Twenty times a year we need a lid for the left battery opening of a robot that is hosed down daily. Measured outward (x) from the box's centre plane and lengthwise (y) from the opening's middle, the opening runs from x 100 to 250 and y −167 to 167 mm, with a 12 mm band of 3 mm foam round it that is to be squeezed to 2.1 mm; the side wall's face is at x 278, and its top 2.7 mm below the foam's underside. Two hinges with their axis at x 80 hold 0.5 N m each and take M4 screws at x 108, y ±107 and ±137, while two latches at y ±128 hook over the outer edge with levers that pass 4 mm off the wall, and the lid should stay where it is let go, up to 90°.

A flat lid would let water run straight to the foam on the outer side, so I turn that edge down. The part is 1.9 mm 5052-H32, laser-cut, with one bend: a 12 mm lip that stands 0.5 mm off the wall and ends about 5 mm below the wall's top. Its outer face is 2.4 mm off the wall, so the latch levers pass with 1.6 mm to spare.

The flat covers the whole foam band from x 88 outward and runs 2 mm past it at both ends, 362 mm in all. The lip also stiffens the edge on which the latches pull.

The lid weighs about 0.37 kg, with its centre some 109 mm from the hinge axis. That is 0.40 N m, against 1 N m from the two hinges, so it stays put at any angle. Four 4.5 mm holes take the hinge screws. They open 8 mm inside the foam band, so under hinges screwed on dry, hose water would creep in and run past the screws onto the battery. I therefore bed each hinge leaf in neutral-cure silicone, with an unbroken bead round both of its holes. The first hosing waits until it has cured, and a hinge that has been taken off goes back on a fresh bead.

CAD program (FreeCAD, mm):

```python
"""Left hatch. x is measured from the robot's middle, y from the hatch's."""

import FreeCAD as App
import Part
from FreeCAD import Vector
import math

SKIN = 1.9
CLEAR = {3: 3.4, 4: 4.5, 5: 5.5, 6: 6.6, 8: 9, 10: 11, 12: 13}
LEAD = 0.5
BODY_X = 278
TOP_LIP = 12
HATCH_X, HATCH_Y, HATCH_W, HATCH_L, HATCH_SEAL = 175, 425, 150, 334, 12
HATCH_EDGE = BODY_X + LEAD + SKIN
HINGE_X = 80
HINGE_Y = 122
HINGE_REACH, HINGE_SCREW = (-18, 28), 15
DOWN = Vector(0, 0, -1)
RIGHT = Vector(1, 0, 0)


def block(x, y, z):
    """A block between the limits x, y and z."""
    return Part.makeBox(x[1] - x[0], y[1] - y[0], z[1] - z[0], Vector(x[0], y[0], z[0]))


def about(size):
    return -size / 2, size / 2


def drill(body, d, depth, points, z):
    """Holes down -z from height z, cut off square."""
    return body.cut([Part.makeCylinder(d / 2, depth, Vector(x, y, z), DOWN) for x, y in points])


def flange(middle, length, out, up, leg, t):
    """A square bend, inside radius t, on the outside corner line through middle: the sheet runs out, then up."""
    along = out.cross(up)
    start = middle - along * (length / 2)

    def at(x, y):
        return start + out * x + up * y

    def bend(r):
        k = r * math.sqrt(0.5)
        return Part.Arc(at(-2 * t, 2 * t - r), at(-2 * t + k, 2 * t - k), at(-2 * t + r, 2 * t)).toShape()

    section = Part.Wire([
        bend(2 * t),
        Part.makeLine(at(0, 2 * t), at(0, leg)),
        Part.makeLine(at(0, leg), at(-t, leg)),
        Part.makeLine(at(-t, leg), at(-t, 2 * t)),
        bend(t),
        Part.makeLine(at(-2 * t, t), at(-2 * t, 0)),
    ])
    return Part.Face(section).extrude(along * length)


def shifted(points, by):
    return [(x + by[0], y + by[1]) for x, y in points]


def hinge_screws(reach):
    return [(HINGE_X + reach, HATCH_Y + s * HINGE_Y + t * HINGE_SCREW) for s in (-1, 1) for t in (-1, 1)]


length = HATCH_L + 2 * HATCH_SEAL + 4
hatch = block((HATCH_X - HATCH_W / 2 - HATCH_SEAL, HATCH_EDGE - 2 * SKIN), about(length), (0, SKIN))
hatch = hatch.fuse(flange(Vector(HATCH_EDGE, 0, SKIN), length, RIGHT, DOWN, TOP_LIP, SKIN)).removeSplitter()
hatch = drill(hatch, CLEAR[4], SKIN, shifted(hinge_screws(HINGE_REACH[1]), (0, -HATCH_Y)), SKIN)  # the hinge leaves are bedded in neutral-cure silicone, all round these holes

result = hatch
Part.show(result)
```
